A drone's 40 L water tank is lifted out for filling and then stands on the ground on four feet.

- Full, the tank weighs 43 kg, so each foot carries about 105 N, and more when it is put down hard.
- The tank's base is flat, but 14 mm outboard of the inserts' axes it starts to round up into its sides, with a radius of 14 mm. At each foot it has a closed M6 insert, 13 mm deep, whose flange is 14.5 mm across and stands 1 mm proud.
- A sump with a level sensor hangs 37 mm below the base and must not touch rough ground. The sump's side is 28 mm from the nearest insert's axis.
- The tank drops between the drone's rails with the feet on. The nearest rail is 57 mm from the insert's axis.
- No metal may touch the floor.
- Wet ground, cleaning water, sun and frost.
- 1,200 a year.

The sensor sets the height. At 53 mm the foot keeps it 16 mm off the ground.

I press the foot in EPDM, which stands water and weather and forgives a hard landing on concrete. It is a hollow cone, 48 mm across at the floor and 39 mm at the tank. The wide end steadies the tank, and the taper lets the foot leave its mould. Beside the sump it leaves a gap of 7 mm.

The wall is 6 mm thick at the floor and 6.6 mm under the top. The floor ring has π/4 × (48² − 36²) = 792 mm², so 105 N gives 0.13 MPa, and the foot barely shortens.

The top is 7 mm thick with a 6.6 mm hole. An M6 screw and a wide washer go up through the hollow and clamp it there, far above the floor. A recess 1 mm deep, 15 mm across and 14.6 mm at its mouth, takes the insert's flange, so the rubber lies flat on the tank's base. Only on the outboard side do the last 5.5 mm of the top reach past the flat, where the base's rounded edge leaves a gap of up to 1.1 mm. That is 103 of the top's 1,027 mm². The other 924 mm² carry the 105 N at 0.11 MPa, so the foot can stay as drawn.

CAD program (CadQuery, mm):

```python
"""Tank foot. z runs up from the floor, at 0, to the tank's base, at 53; the insert's axis is x = y = 0."""

import cadquery as cq

CLEAR = {3: 3.4, 4: 4.5, 5: 5.5, 6: 6.6}
FOOT_H = 53
FOOT_D = 48
FOOT_TOP_D = 39


def turned(profile):
    """Revolves a profile of (diameter, place along the axis)."""
    points = [(d / 2, z) for d, z in profile]
    return cq.Workplane("XZ").polyline(points).close().revolve(360, (0, 0, 0), (0, 1, 0))


def tank_foot_body():
    return turned([(0, 0), (FOOT_D, 0), (FOOT_TOP_D, FOOT_H), (0, FOOT_H)])


hollow = (
    turned([(0, 0), (FOOT_D - 12, 0), (FOOT_TOP_D - 12, FOOT_H - 7), (0, FOOT_H - 7)])
    .edges(">Z")
    .fillet(3)
)
bore = turned([(0, FOOT_H - 7), (CLEAR[6], FOOT_H - 7), (CLEAR[6], FOOT_H - 1), (15, FOOT_H - 1), (14.6, FOOT_H), (0, FOOT_H)])

foot = tank_foot_body().cut(hollow).cut(bore)

result = foot
```
